The water tap of a coffee bar ends in a level arm of rectangular tube, open at its end. The tube only houses a hose, so no water pressure reaches the opening.

- Tube: 30 mm wide, 25 mm high, wall 2 mm, inner corners of 1 mm radius, outer corners of 3 mm radius.
- A hose fitting inside begins 30.5 mm from the open end.
- The end must be closed against splashes and fingers.
- A dark strip should run along the arm's top from the end, for at least 80 mm; customers look at it from close by.
- Steam rises past it, and it is wiped daily.
- It stays on for the life of the tap, with no visible fixings.
- 120 a year.

I make end cover and strip as one piece, so there is no joint between them for water to enter. At 120 a year it is printed from PA12 powder and painted black, then glued to the tube.

A hollow plug, 25.7 x 20.7 mm, goes 8 mm into the tube. The tube is 26 x 21 mm inside, so the glue has 0.15 mm on each side. The plug ends 22.5 mm before the hose fitting. Its wall is 2 mm.

The end plate is 3 mm thick and ends 0.2 mm above the tube's underside, so that it doesn't hang below it. The strip on top is 3 mm thick too and runs 90 mm back, which adds a long glue face. It is 29 mm wide, 0.5 mm in from each side of the tube, so a small error in gluing doesn't make it overhang. Its rear end slopes down to the tube, and a cloth doesn't catch there.

The tube's top is flat over only 24 mm. Under a flat strip a groove would stay open along each long edge, 2.5 mm deep and 1.3 mm high at its mouth, and a cloth would catch in it. So the strip's underside follows the tube's 3 mm radius and reaches 1.3 mm down at both long edges. These thin out to nothing, and powder prints them up to 0.5 mm short; the glue that is pressed out there fills the rest, and is wiped flush. An end plate of the tube's full height with square lower corners would stand 0.9 mm proud of the tube there, so these corners are rounded to 2.5 mm.

The model, in CadQuery:

```python
"""Tap end. The black cover on the tap's arm: it plugs the tube's end, and lies along its top.

It is drawn where it sits on the bar: the tube's open end lies at x = -718 and faces +x, and the tube's axis lies at y = -255, z = 280.
"""

import cadquery as cq

TAP_TUBE = (25, 30, 2)
TAP_Z = 280
TAP_END = -718
TAP_COVER = (90, 3)

TAP_Y = -255
TAP_FLOOR = TAP_Z - TAP_TUBE[0] / 2

(w, h, wall), (length, t) = TAP_TUBE, TAP_COVER
top = TAP_Z + w / 2
side, corner = h / 2 - 0.5, 1.5 * wall  # half the cover's width; the tube's outer radius


def section(inset, r, depth):
    """A rounded bar along the tube's axis, from the tube's end inwards."""
    return (
        cq.Workplane("YZ", origin=(TAP_END, TAP_Y, TAP_Z))
        .rect(h - 2 * inset, w - 2 * inset)
        .extrude(-depth)
        .edges("|X")
        .fillet(r)
    )


cover = (
    cq.Workplane("XZ", origin=(0, TAP_Y + h / 2, 0))
    .polyline([
        (TAP_END - length - corner, top - corner),
        (TAP_END, top - corner),
        (TAP_END, TAP_FLOOR),
        (TAP_END + t, TAP_FLOOR),
        (TAP_END + t, top + t),
        (TAP_END - length + t, top + t),
    ])
    .close()
    .extrude(h)
)
cover = cover.edges("|Y").edges("<Z").edges(">X").fillet(1)
cover = cover.edges("|Y").edges(">Z").edges(">X").fillet(2.5)
cover = cover.edges("|Y").edges(">Z").edges("<X").fillet(2)

# Its outline from the end: the lower corners stay within the tube's
outline = (
    cq.Workplane("YZ", origin=(TAP_END + 2 * t, 0, 0))
    .polyline([
        (TAP_Y - side, TAP_FLOOR + 0.2),
        (TAP_Y + side, TAP_FLOOR + 0.2),
        (TAP_Y + side, top + 2 * t),
        (TAP_Y - side, top + 2 * t),
    ])
    .close()
    .extrude(-2 * length)
    .edges("|X")
    .edges("<Z")
    .fillet(2.5)
)

result = (
    cover.intersect(outline)
    .cut(section(0, corner, 2 * length))  # the tube, whose corners the strip's underside follows
    .union(section(wall + 0.15, 1.2, 8))
    .cut(section(2 * wall + 0.15, 0.5, 8))
)
```
